- Passes a plunger's stroke to the snap springs of a limit switch. Its length sets the trip point, and nobody adjusts it.
- Distances run back along the axis from the plunger's end at rest, in mm.
- Plunger: 2.2 across, pushes up to 1.9; 0.1 lash at rest.
- Guide: channel 3.3 square, open from 10.8 to 19.1.
- Stops: walls at 5.5 and 9.1, in a room 6.2 wide; travel 2.1, so that the plunger stops first.
- Two snap springs, strip 0.1 thick, press inward from both sides with about 2 N each. Their ends rock at 14.85, 0.56 off the axis. Their loops reach 4.1 toward the plunger and lean in to 0.8 off the axis.
- Reset spring: bore 2.3, from 21.5 to its seat at 27.3; up to 0.6 N/mm x 3.8 mm = 2.3 N.
- Contacts at 250 V alongside; damp air, -15 to 70 °C.
- 200,000 a year.

With no adjustment on the line, the distance from nose to spring notches must come right from the mould and stay right. Glass-filled PBT keeps its length in damp air, where nylon would swell. It also insulates, and this grade is flame-retardant.

- **Body:** 3 mm square, so it runs in the channel with 0.15 mm a side and cannot turn.
- **Notches:** two 90° notches hold the snap springs' ends and let them rock. Their roots leave a web of 1 x 3 mm; 2.3 N on 3 mm² is under 1 MPa.
- **Waist:** ahead of the notches the pin narrows to 1.2 mm. The springs' loops lean inward late in the stroke and would strike a full-width pin.
- **Ears:** 5.6 mm across and 1.5 mm long, they leave 2.1 mm between the stop walls.
- **Tail:** a 2 mm peg centres the reset spring.

Two mould halves form it without slides; the gate is on the tail's end, off the guides.

The model, in build123d:

```python
"""Pin. z = 0 on the axis; y runs toward the plunger, whose end at rest is at y = 21."""

from math import radians, tan
from build123d import *

BACK = (0, -1, 0)
DRAFT = 1
BASE_L = 64
HEAD_Y = BASE_L / 2
PIVOT = 4.7  # from HEAD_Y to the plunger's far end
PIVOT_Y = HEAD_Y + PIVOT
PLUNGER_L = 15.7
CONTACT_H = 0.8
BRIDGE_T = 0.5
NC_FACE = 3.4
BRIDGE_Y = NC_FACE + 2 * CONTACT_H + BRIDGE_T / 2
PIN_W, PIN_TAIL_Y, PIN_LASH = 3, -0.5, 0.1
PIN_NOSE_Y = PIVOT_Y - PLUNGER_L - PIN_LASH
PRETRAVEL = 0.9  # of the pin, to the dead centre
NOTCH_Y = BRIDGE_Y + PRETRAVEL
PIN_VEE = 0.5
VEE_DEPTH = 0.5
WAIST_X, WAIST_Y, WAIST_RAMP = 0.6, 10.4, 0.5  # room for the springs' loops
STOP_X, STOP_Y, TAIL_D, TAIL_L = 2.8, (14, 15.5), 2, 2.5


def post(d, at, way, length, draft=DRAFT):
    """A round post or core that is d across where it starts."""
    plane = Plane(at, z_dir=way)
    return Solid.make_cone(d / 2, d / 2 - length * tan(radians(draft)), length, plane) if draft else Solid.make_cylinder(d / 2, length, plane)


half = PIN_W / 2
notch = [(half, NOTCH_Y - half + PIN_VEE), (PIN_VEE, NOTCH_Y), (PIN_VEE + VEE_DEPTH, NOTCH_Y + VEE_DEPTH), (WAIST_X, NOTCH_Y + VEE_DEPTH + WAIST_RAMP)]
side = [(half, PIN_TAIL_Y), *notch, (WAIST_X, WAIST_Y), (half, WAIST_Y + WAIST_RAMP), (half, STOP_Y[0]), (STOP_X, STOP_Y[0]), (STOP_X, STOP_Y[1]), (half, STOP_Y[1]), (half, PIN_NOSE_Y)]
with BuildPart() as pin:
    with BuildSketch():
        Polygon(*side, *[(-x, y) for x, y in side[::-1]], align=None)
    extrude(amount=half, both=True)
    add(post(TAIL_D, (0, PIN_TAIL_Y, 0), BACK, TAIL_L, 3))

result = pin.part
```
